The moving end of a cable chain has to be held above a printer's head. Measure from the rear face of the head's carriage, at its underside, on the head's middle.

The carriage edge is 8 mm thick and has two M4 threads at 27 and 15 mm left of the middle, 4 mm up. The chain's end rests on a face 144 mm up, on two M3 screws 35 mm left of the middle, 25 and 49 mm forward of the rear face. Beside it a cable clamp takes one M4, 16 mm left and 41 mm forward. A box stands on the carriage up to 37 mm high, flush with the rear face. Chain and cables pull sideways with perhaps 10 N as the head reverses. Every gram travels with the head, in 70 °C air. We make 200 a year.

The chain's seat is high above the screws and forward of them, so the simplest form is an upright strip with its top folded forward over the box. I cut it from 4 mm 5052-H32 aluminium, which is light and folds well. At this thickness handbooks ask for an inside radius of 1.5 x 4 = 6 mm, so the fold has 6; a radius of one thickness would be 2 mm too tight, and might crack. The bend takes up the top's rear 10 mm, and the nearest screw is 29 mm from the upright's back.

The strip is 32 mm wide, and that width lies in the direction the head moves. Under 10 N it bends by 10 x 144³ / (3 x 70,000 x 10,900) = 0.01 mm, and twist adds about 0.1 mm at the chain, which sits forward of the strip. Turned the other way it would bend by more than half a millimetre.

The upright stands against the carriage's rear face, so it clears the box, and is held by two M4 screws 12 mm apart. The top reaches 61 mm forward from the upright's back, far enough for both chain screws and the clamp. Its 4 mm thickness takes their threads directly, so nobody has to hold nuts above the head.

The model, in CadQuery:

```python
"""Chain mast. x points right, y to the rear and z up; the brief's datum lies at (0, 160, 128)."""

import cadquery as cq

XC = -24  # the middle of the head's travel
LEDGE_Z = 938
GUIDE_H = 24
CHAIN_H = 20
CHAIN_HOLES = (-12, 12)
PLATE_T = 10
BEAM_Y = 229
BEAM_H = 25
BEAM_Z = LEDGE_Z + GUIDE_H + PLATE_T
X_CHAIN = dict(width=40, radius=84, lower=613, upper=213)
X_LOOP = (-259, 42, BEAM_H + CHAIN_H / 2 + X_CHAIN["radius"])
HEAD_X = -45
NOZZLE_Y = 148
NOZZLE_Z = 893
RAIL_Y = BEAM_Y - NOZZLE_Y
CARRIAGE_Z = BEAM_Z + BEAM_H + GUIDE_H - NOZZLE_Z
CARRIAGE_REAR = 160
MAST_T = 4
MAST_BEND = 6  # inside radius, 1.5 thicknesses: 5052-H32 may crack at less
MAST_HOLES = [(x, CARRIAGE_Z + 4) for x in (-27, -15)]
LOOM_CLAMP = (-16, 119)
CLEAR = {2: 2.4, 3: 3.4, 4: 4.5, 5: 5.5, 6: 6.6}

MAST_END = [(X_LOOP[0] + XC - HEAD_X + X_CHAIN["upper"] - 10, X_LOOP[1] + RAIL_Y + a) for a in CHAIN_HOLES]
MAST_Z = X_LOOP[2] + X_CHAIN["radius"] - CHAIN_H / 2 + BEAM_Z - NOZZLE_Z


def make_chain_mast():  # takes the X chain's moving end
    rear = CARRIAGE_REAR + MAST_T
    bottom = CARRIAGE_Z - 4
    bend_y = CARRIAGE_REAR - MAST_BEND
    bend_z = MAST_Z - MAST_T - MAST_BEND
    return (
        cq.Workplane("YZ", origin=(-41, 0, 0))
        .moveTo(rear, bottom)
        .lineTo(rear, bend_z)
        .tangentArcPoint((bend_y, MAST_Z), relative=False)
        .lineTo(103, MAST_Z)
        .lineTo(103, MAST_Z - MAST_T)
        .lineTo(bend_y, MAST_Z - MAST_T)
        .tangentArcPoint((CARRIAGE_REAR, bend_z), relative=False)
        .lineTo(CARRIAGE_REAR, bottom)
        .close()
        .extrude(32)
        .copyWorkplane(cq.Workplane("XZ", origin=(0, CARRIAGE_REAR, 0)))
        .pushPoints(MAST_HOLES)
        .hole(CLEAR[4], MAST_T)
        .copyWorkplane(cq.Workplane("XY", origin=(0, 0, MAST_Z)))
        .pushPoints(MAST_END)
        .hole(3, MAST_T)
        .pushPoints([LOOM_CLAMP])
        .hole(4, MAST_T)
    )


result = make_chain_mast()
```
